- One sheet of a servo motor's rotor core, which carries the magnets' flux and passes their torque to the shaft.
- Stack 47 long; peak torque 7.17 N m; 3,000 rpm.
- Datum: axis, and the middle of the shaft's groove as 0°.
- Shaft: 22.04 across, with one straight groove 3.2 wide and 0.9 deep.
- Magnets: two rows of ten, glued on, feet at radius 19.44. Neighbours leave gaps 1.16 wide and need spacing while the glue sets.
- The rear row must stand 3° round from the front row, with one design of sheet for both.
- Volume: sheets for 20,000 motors a year.

Nearly two million a year means a progressive die, and 0.5 mm M400-50A is the usual steel for a core this size. The disc is 38.8 mm across, which leaves 0.04 mm for glue under the magnets.

The bore is 22 mm, so each sheet presses on with 0.04 mm of interference. A tab 3.1 wide and 0.8 high enters the shaft's groove and fixes the angle. If the tabs alone took the peak torque, each would carry about 7 N.

Ten ribs, 1 mm wide and 0.7 high, stand in the gaps with 0.08 mm a side and space the magnets. The nearest rib is at 16.5° from the tab, not at the half pitch of 18°. Turn a sheet over and that rib moves to the other side, so the pattern shifts by 3°. Half the stack goes on turned over, and one die makes both rows.

The part in OpenSCAD (millimetres):

```openscad
// Rotor lamination.

$fn = 192;

SHEET = 0.5;
POLES = 10;
STAGGER = 3;
ROTOR_CORE_D = 38.8;
ROTOR_BORE = 22;
TAB_W = 3.1;
TAB_H = 0.8;
POLE_RIB_W = 1;
POLE_RIB_H = 0.7;
CORNER_R = 0.25;

module rounded_rectangle(size, r) {
    offset(r = r)
        square([size[0] - 2 * r, size[1] - 2 * r], center = true);
}

module lamination() {
    linear_extrude(height = SHEET) {
        difference() {
            union() {
                circle(d = ROTOR_CORE_D);
                for (i = [0 : POLES - 1])
                    rotate(180 / POLES - STAGGER / 2 + i * 360 / POLES)
                        translate([ROTOR_CORE_D / 2, 0])
                            rounded_rectangle([2 * POLE_RIB_H, POLE_RIB_W], CORNER_R);
            }
            circle(d = ROTOR_BORE);
        }
        translate([ROTOR_BORE / 2, 0])
            rounded_rectangle([2 * TAB_H, TAB_W], CORNER_R);
    }
}

lamination();
```
